- Soft stop at the upper end of an exercise carriage's travel, under a steel rail.
- Datum: the fixing screw's axis, at the rail's underside; x points toward the carriage.
- It sits over a welded plate: 24 mm along the rail, 42 mm across, 4 mm thick. An M8 nut, 14 mm across flats, stands 6.5 mm high on the plate, with weld beads round it.
- An M8 screw, head 14 mm wide and 4.4 mm high, clamps a steel sleeve onto the nut. The sleeve is 12 mm in diameter and 7.5 mm long.
- The carriage arrives with a roller whose axle is 18.8 mm below the rail. The roller is 33.4 mm in diameter over its middle 15 mm, and 36 mm from 9 mm out.
- The roller's middle should touch first, 20 to 25 mm from the screw.
- Impact: a 2.7 kg carriage thrown up at 1 m/s.
- It must not turn on its screw.
- 30,000 a year.

The blow is ½ × 2.7 × 1² = 1.35 J, which a plain block of natural rubber can take. Its nose reaches 22 mm from the screw's axis and leaves 14.5 mm of rubber in front of the recess for the screw's head, where the roller strikes. I estimate 5 to 7 mm of squash, to be tested.

The block is 24 mm wide and 25 mm deep, so the roller's axle height lies well within it. The nose is rounded in plan, almost to a half circle. It therefore meets the narrow middle of the roller first, and the larger treads only once it is squashed.

A 4 mm step fits over the plate. The plate's edge backs the nose and stops the block from turning. A tapered pocket clears the nut and its welds.

The bore is 11.4 mm, so it grips the 12 mm sleeve, and the screw's clamp goes through steel. The screw's head sits in a recess 7 mm deep, out of the roller's way. The block is pressed in a closed mould.

CAD program (FreeCAD, mm):

```python
"""Buffer, drawn upside down: z = 0 is the rail's underside, and z points down from it."""

import FreeCAD as App
import Part
from FreeCAD import Vector

RAIL_W = 50
RAIL_R = 4
THICK_PLATE = 4
WELD_NUT_H = 6.5
BUFFER_D = 24
BUFFER_H = 25
BUFFER_NOSE = 22
BUFFER_SLEEVE_D = 12
BUFFER_FLOOR = 7.5
NUT_POCKET, BUFFER_NUT_TOP = (21, 17), THICK_PLATE + WELD_NUT_H  # across, at the plate and at the nut's top, where the sleeve stands
BUFFER_PLATE_L = RAIL_W - 2 * RAIL_R
nose = BUFFER_NOSE
width = BUFFER_D
corner = BUFFER_D / 2 - 0.5

block = Part.makeBox(nose + BUFFER_D / 2, width, BUFFER_H, Vector(-BUFFER_D / 2, -width / 2, 0))
block = block.makeFillet(corner, [e for e in block.Edges if e.BoundBox.ZLength > 1])
block = block.makeFillet(3, [e for e in block.Edges if e.BoundBox.ZMin > BUFFER_H - 1])
plate_l, plate_w = BUFFER_D + 0.4, BUFFER_PLATE_L
block = block.cut(Part.makeBox(plate_l, plate_w, THICK_PLATE, Vector(-plate_l / 2, -plate_w / 2, 0)))

# room for the nut and its welds
nut_pocket = Part.makeCone(NUT_POCKET[0] / 2, NUT_POCKET[1] / 2, WELD_NUT_H, Vector(0, 0, THICK_PLATE))
block = block.cut(nut_pocket)

hole = Part.makeCylinder((BUFFER_SLEEVE_D - 0.6) / 2, BUFFER_H)
cbore_depth = BUFFER_H - BUFFER_NUT_TOP - BUFFER_FLOOR
cbore = Part.makeCylinder(15 / 2, cbore_depth, Vector(0, 0, BUFFER_H - cbore_depth))

result = block.cut(hole).cut(cbore)
Part.show(result)
```
